Job: the driving pinion at the centre of a planetary stage with a ratio of 7 and a fixed ring of 72 teeth. It is carried and turned by a steel carrier behind it.

Measure from the pinion's free front end, z = 0. Three planets, 14.7 mm off the axis, mesh with it from z = 1 to 17. They have module 0.7, 29 teeth, 20 degrees, spur, shift -0.057 and a root circle of 18.47 mm. Up to z = 23 it turns inside a 12 mm bore. The carrier's front face is at z = 26 and has a 9 mm through bore; another gear begins in that bore at z = 47.

Torque is 7.9 N m continuous and 12.1 N m at peak, reversing, at 300 rpm in oil. The teeth wind up under load, and contact should stay even. Quantity: 1,500 a year.

A ratio of 7 against 72 teeth gives 12 teeth. So few would be undercut, so the profile is shifted by +0.6, which also thickens the roots. The tips measure 10.58 mm and clear the 12 mm bore.

Gear and shank are one piece of 16MnCr5: turned, hobbed, case hardened and ground. The hob needs a place to run out, so a 7.4 mm neck follows the teeth. It is the weakest section, and 12.1 N m gives 153 MPa of shear there. Its ends have R1.5 blends to keep the stress from peaking. Hob and grinding wheel may be 24 mm across at most; larger ones would run into the collar behind the neck before the teeth are cut to full depth.

The teeth stand 1 mm past the planets in front; at the rear their full height ends about level with the planets, where the neck's blend begins. Toward the driven end each flank falls away by 0.01 mm, about as much as the teeth twist.

An 11 mm collar stops against the carrier's face. The shank behind it is 18 mm long and 0.02 mm over the bore, with 5 mm of knurl next to the collar, not drawn, to back up the press fit, and it ends 3 mm short of the next gear.

The part in FreeCAD (millimetres):

```python
"""Output sun."""

import math
import FreeCAD as App
import Part
from FreeCAD import Vector

LEAD = 0.5  # lead-in chamfers
SUN_PRESS = 0.02
PRESSURE_ANGLE = 20
OUT_MODULE, OUT_SUN_TEETH, OUT_PLANET_TEETH, OUT_SHIFT, OUT_ORBIT = 0.7, 12, 29, 0.6, 14.7
OUT_THINNING = 0.011
OUT_LEAD_CORRECTION = 0.01
OUT_FACE = 16
FACE_OVER = 1
OUT_SUN_L = OUT_FACE + 2 * FACE_OVER
SUN_NECK_L = 6
SUN_NECK_R = 1.5
SUN_RUN_OUT = 0.35
SUN_COLLAR_L = 2
OUT_SUN_SHANK = 9
SUN_COLLAR = 2
OUT_SHANK_L = 18


def tan(degrees):
    return math.tan(math.radians(degrees))


def polar(radius, degrees, z):
    return Vector(radius * math.cos(math.radians(degrees)), radius * math.sin(math.radians(degrees)), z)


def involute(cosine):
    return math.tan(math.acos(cosine)) - math.acos(cosine)


def sun_radii(module, sun_teeth, planet_teeth, sun_shift, orbit):
    """The sun's root and tip radius, with the planets shifted so that the mesh closes at their orbit."""
    cosine = math.cos(math.radians(PRESSURE_ANGLE))
    teeth = sun_teeth + planet_teeth
    shifts = teeth * (involute(cosine * module * teeth / 2 / orbit) - involute(cosine)) / 2 / tan(PRESSURE_ANGLE)
    planet_shift = shifts - sun_shift
    planet_root = module * (planet_teeth / 2 + planet_shift - 1.25)
    return module * (sun_teeth / 2 + sun_shift - 1.25), orbit - planet_root - module / 4


root, tip = sun_radii(OUT_MODULE, OUT_SUN_TEETH, OUT_PLANET_TEETH, OUT_SHIFT, OUT_ORBIT)


def flank_points(thinning, tip, count):
    """(radius, angle from the tooth's middle) along an involute flank, from root to tip."""
    pitch = OUT_MODULE * OUT_SUN_TEETH / 2
    base = pitch * math.cos(math.radians(PRESSURE_ANGLE))
    half = (OUT_MODULE * (math.pi / 2 + 2 * OUT_SHIFT * tan(PRESSURE_ANGLE)) - thinning) / (2 * pitch)
    low = max(root, base)
    radii = [low + (tip - low) * k / (count - 1) for k in range(count)]
    flank = [(r, math.degrees(half + involute(base / pitch) - involute(base / r))) for r in radii]
    return [(root, flank[0][1])] * (root < base) + flank


def spline(points):
    curve = Part.BSplineCurve()
    curve.interpolate(Points=points, Parameters=[float(k) for k in range(len(points))])
    return curve.toShape()


def toothed(thinning, tip, z, count=7):
    """The sun's outline at z, with a tooth on +x; a flank is a spline."""
    flank, step = flank_points(thinning, tip, count), 360 / OUT_SUN_TEETH
    edges = []
    for k in range(OUT_SUN_TEETH):
        rise, fall = [[polar(r, k * step + side * a, z) for r, a in flank] for side in (-1, 1)]
        fall.reverse()
        if len(flank) > count:
            edges.append(Part.LineSegment(rise[0], rise[1]).toShape())
        edges.append(spline(rise[-count:]))
        edges.append(Part.Arc(rise[-1], polar(tip, k * step, z), fall[0]).toShape())
        edges.append(spline(fall[:count]))
        if len(flank) > count:
            edges.append(Part.LineSegment(fall[-2], fall[-1]).toShape())
        edges.append(Part.Arc(fall[-1], polar(root, (k + 0.5) * step, z),
                              polar(root, (k + 1) * step - flank[0][1], z)).toShape())
    return Part.Wire(edges)


def sun_outside(length, shank, shank_length):
    """Teeth and neck, a stop collar, and the shank, whose knurl behind the collar isn't drawn."""
    # Where the hob runs out, with a full radius at each end
    neck, start, end = 2 * root - 0.1, length + SUN_RUN_OUT - SUN_NECK_R, length + SUN_NECK_L
    x = neck / 2 + SUN_NECK_R
    low, high = start + SUN_NECK_R, end - SUN_NECK_R
    d = SUN_NECK_R * math.sqrt(0.5)

    collar_r = (shank + SUN_COLLAR) / 2
    shank_r = (shank + SUN_PRESS) / 2
    shank_z = end + SUN_COLLAR_L
    top = shank_z + shank_length

    teeth = Part.makePolygon([Vector(0, 0, 0), Vector(tip - LEAD, 0, 0), Vector(tip, 0, LEAD),
                              Vector(tip, 0, start), Vector(x, 0, start)])
    groove = [
        Part.Arc(Vector(x, 0, start), Vector(x - d, 0, low - d), Vector(neck / 2, 0, low)).toShape(),
        Part.LineSegment(Vector(neck / 2, 0, low), Vector(neck / 2, 0, high)).toShape(),
        Part.Arc(Vector(neck / 2, 0, high), Vector(x - d, 0, high + d), Vector(x, 0, end)).toShape(),
    ]
    back = Part.makePolygon([Vector(x, 0, end), Vector(collar_r, 0, end), Vector(collar_r, 0, shank_z),
                             Vector(shank_r, 0, shank_z), Vector(shank_r, 0, top - LEAD),
                             Vector(shank_r - LEAD, 0, top), Vector(0, 0, top), Vector(0, 0, 0)])
    return Part.Face(Part.Wire(teeth.Edges + groove + back.Edges))


length = OUT_SUN_L
shank = OUT_SUN_SHANK
shank_length = OUT_SHANK_L
correction = OUT_LEAD_CORRECTION

flanks = []
for z in (-0.5, length / 2, length + 0.1):
    fall = correction * ((z - FACE_OVER) / (length - 2 * FACE_OVER)) ** 2
    flanks.append(toothed(OUT_THINNING + 2 * fall, tip + 0.02, z))
gaps = Part.makeCylinder(tip + 1, length).cut(Part.makeLoft(flanks, True, False))

pinion = sun_outside(length, shank, shank_length).revolve(Vector(0, 0, 0), Vector(0, 0, 1), 360)
# the seam lies in a gap, so that no tooth is split
pinion.rotate(Vector(0, 0, 0), Vector(0, 0, 1), 180 / OUT_SUN_TEETH)

result = pinion.cut(gaps)
Part.show(result)
```
